Thirty times a year we need the part that a welding robot's boom stands on; it turns on a slewing ring and carries the slewing drive. From the slewing axis, in mm, the ring below has twenty M12 screws on a 290 circle from 9° and 10 mm dowels at 54° and 234°, while the boom's 15 mm foot brings M16 screws at x −62, 12, 163, 237 (y ±212) and −172, 350 (y ±165), with 12 mm dowels at (88, ±212). The drive, at x 285 with a 150 mm pinion hanging through, has M12 threads at x 297 and 235, y ±100, and shifts 1 mm to set the teeth; a stop dog below, at 108° and radius 280, on two M16 72 apart and two 12 mm dowels 26 apart, is hit with 22 kN, M12 sensors sit at radius 190, ±16°, and lines 120 mm across rise on the axis. A guard round the ring hangs on six M6 screws put in from above at radius 216, ±50°, ±78° and ±125°, and a cup round the pinion on three M6 screws from below, at radius 102 from x 285, 0° and ±65°. The ring's outer M12 screws, on a 380 circle, are reached from above through this plate as it turns. M6 grease nipples feed the ring's teeth at radius 215, 96.5°, and its raceway at (0, ±160), and an M6 earth screw sits at (110, 20).

Nearly everything that turns is screwed to this plate, so it has to be flat on both faces and thick enough for threads. I cut it from S235 by laser, grind it, mill the counterbores and the blind slot, and drill, ream and tap it in a jig. At 24 mm an M16 x 35 through the boom's foot gets 20 mm of thread.

The drive must slide before it is clamped. Its four M12 screws pass through 15 mm holes, which allow 1.5 mm each way, and the 166 mm opening leaves 8 mm round the pinion. Counterbores 16 mm deep hide the heads and washers from below and leave 8 mm of plate to clamp on.

An ear 120 mm wide carries the stop dog. Close-fitting dowel holes take the blow there, and the M16 screws pass through with clearance. One ring dowel has a round hole and the other a radial slot, so they can't fight each other. The lines pass through a 150 mm bore.

The model, in build123d:

```python
"""Seat plate."""

import math
from types import SimpleNamespace as Sizes
from build123d import *

def polar(r, angle):
    return r * math.cos(math.radians(angle)), r * math.sin(math.radians(angle))


def circle_of(d, count, start=0):
    return [polar(d / 2, start + 360 * k / count) for k in range(count)]


def mirrored(*spots):
    return [(x, side * y) for x, y in spots for side in (1, -1)]


CLEAR = {3: 3.4, 4: 4.5, 5: 5.5, 6: 6.6, 8: 9, 10: 11, 12: 13.5, 16: 17.5}
PLAY = 0.04  # widens the close-fitting dowel holes and the slot
RING = Sizes(module=5, teeth=86, width=41, race=336, bore=250, height=51, bolt_seat=28, inner_seat=19)
SEAT_T = 24
SEAT_BORE = 150
RING_OUTER_BOLTS, RING_INNER_BOLTS = circle_of(380, 20, 6), circle_of(290, 20, 9)
RING_INNER_DOWELS = circle_of(290, 2, 54)
RING_DOWEL_D = 10
RING_DOWEL_L = 30
RING_SLOT_L, RING_SLOT_DEPTH = 13, RING_DOWEL_L / 2 + 1  # each race has one dowel in a hole, and one in a slot that points at it
ACCESS_D = 20
OUTER_ACCESS = mirrored(polar(190, 72))
BACKLASH = 0.04  # modules, off each gear
SLEW_PINION = Sizes(module=5, teeth=28, width=25, bore=50, hub_d=69.9, length=38, recess_d=72, recess=9)
PINION_X = RING.module * (RING.teeth + SLEW_PINION.teeth) / 2
MESH_LASH = 0.2  # backlash between pinion and ring, gauged at the ring's high spot
DRIVE_X = PINION_X - (2 * BACKLASH * RING.module - MESH_LASH) / (2 * math.tan(math.radians(20)))
DRIVE_PLATE = Sizes(room=2, opening=166, screws=mirrored((12, 100), (-50, 100)), hole=15, counterbore=27, head_seat=16,
                    outline=[(0, 0, 96), (-50, -100, 14), (12, -100, 14), (78, -45, 20), (78, 45, 20), (12, 100, 14), (-50, 100, 14)])
STOP_R = 280
SLEW_DOG = Sizes(at=108, w=100, t=60, h=130, tooth_h=62, meets=17.5, screws=mirrored((STOP_R, 36)), dowels=mirrored((STOP_R, 13)))
FLAG_AT = RING_OUTER_BOLTS[17]
SWITCHES = mirrored(polar(math.hypot(*FLAG_AT), 16))
GREASE_AT, RACE_PORTS = polar(RING.module * RING.teeth / 2, 96.5), mirrored((0, 160))  # over the teeth, and into the raceway
GUARD_SCREWS, CUP_SCREWS = mirrored(*(polar(216, angle) for angle in (50, 78, 125))), [polar(102, angle) for angle in (-65, 0, 65)]
SEAT_OUTLINE = [(-240, -132), (-140, -245), (308, -245), (436, -120), (436, 120), (308, 245), (-140, 245), (-240, 132)]
SEAT_BOLTS = mirrored((-62, 212), (12, 212), (163, 212), (237, 212), (-172, 165), (350, 165))
SEAT_DOWELS = mirrored((88, 212))
SEAT_EARTH = (110, 20)


def level(z, x=0, y=0):
    """A face that looks along +z."""
    return Plane((x, y, z), (1, 0, 0), (0, 0, 1))


def outline(points):
    """A face through corners (x, y) or (x, y, radius)."""
    edges, ends = [], []
    for before, corner, after in zip(points[-1:] + points[:-1], points, points[1:] + points[:1]):
        at = Vector(corner[:2])
        if len(corner) < 3:
            ends.append((at, at))
            continue
        u, v = (Vector(before[:2]) - at).normalized(), (Vector(after[:2]) - at).normalized()
        half, r = math.acos(u.dot(v)) / 2, corner[2]
        ends.append((at + u * (r / math.tan(half)), at + v * (r / math.tan(half))))
        edges.append(Edge.make_three_point_arc(ends[-1][0], at + (u + v).normalized() * (r / math.sin(half) - r), ends[-1][1]))
    edges += [Edge.make_line(a[1], b[0]) for a, b in zip(ends, ends[1:] + ends[:1])]
    return Face(Wire(edges))


def oblong(w, h, r, x=0, y=0):
    return outline([(x + i * w / 2, y + j * h / 2, r)[:3 if r else 2] for i, j in ((-1, -1), (1, -1), (1, 1), (-1, 1))])


def slab(face, z0, z1, on=Plane.XY, mode=Mode.ADD):
    """Extrudes a face between two heights above a plane."""
    extrude(on.offset(z0) * face, amount=z1 - z0, dir=on.z_dir, mode=mode)


def spun(half_section):
    return Solid.revolve(Plane.XZ * outline(half_section), 360, Axis.Z)


def turned(half_section, on=Plane.XY, spots=((0, 0),), mode=Mode.ADD):
    """Revolves a half section (r, z) about the plane's normal at each spot."""
    solid = spun(half_section)
    add([on.location * Pos(*spot) * solid for spot in spots], mode=mode)


def rod(d, z0, z1, on=Plane.XY, spots=((0, 0),), mode=Mode.ADD):
    turned([(0, z0), (d / 2, z0), (d / 2, z1), (0, z1)], on, spots, mode)


def holes(d, z0, z1, on=Plane.XY, spots=((0, 0),)):
    rod(d, z0, z1, on, spots, Mode.SUBTRACT)


def dowel_slot(x, y):
    return Pos(x, y) * SlotOverall(RING_SLOT_L, RING_DOWEL_D + PLAY, math.degrees(math.atan2(y, x))).face()


RING_INNER_SLOT = dowel_slot(*RING_INNER_DOWELS[1])
SLEW_DOG_SEAT = Plane(Rot(0, 0, SLEW_DOG.at))


def seat_blank(t):
    """The outline that seat plate and foot plate share, with the ear that the stop dog hangs from."""
    slab(outline([(*corner, 6) for corner in SEAT_OUTLINE]), 0, t)
    slab(oblong(SLEW_DOG.t + 40, SLEW_DOG.w + 20, 6, STOP_R - 14), 0, t, SLEW_DOG_SEAT)
    holes(CLEAR[16], 0, t, SLEW_DOG_SEAT, SLEW_DOG.screws)
    holes(ACCESS_D, 0, t, spots=OUTER_ACCESS)


drive = level(0, DRIVE_X)
with BuildPart() as plate:
    seat_blank(SEAT_T)
    holes(SEAT_BORE, 0, SEAT_T)
    holes(DRIVE_PLATE.opening, 0, SEAT_T, drive)
    holes(DRIVE_PLATE.hole, 0, SEAT_T, drive, DRIVE_PLATE.screws)  # wide, so that the drive plate can shift
    holes(DRIVE_PLATE.counterbore, 0, DRIVE_PLATE.head_seat, drive, DRIVE_PLATE.screws)
    holes(12, 0, SEAT_T, spots=RING_INNER_BOLTS)
    holes(RING_DOWEL_D + PLAY, 0, SEAT_T, spots=RING_INNER_DOWELS[:1])
    slab(RING_INNER_SLOT, 0, RING_SLOT_DEPTH, mode=Mode.SUBTRACT)
    holes(12 + PLAY, 0, SEAT_T, SLEW_DOG_SEAT, SLEW_DOG.dowels)
    holes(16, 0, SEAT_T, spots=SEAT_BOLTS)
    holes(12, 0, SEAT_T, spots=SEAT_DOWELS + SWITCHES)
    holes(6, 0, SEAT_T, spots=[SEAT_EARTH, GREASE_AT, *RACE_PORTS])
    holes(6, 0, SEAT_T, level(0, PINION_X), CUP_SCREWS)
    holes(CLEAR[6], 0, SEAT_T, spots=GUARD_SCREWS)

result = plate.part
```
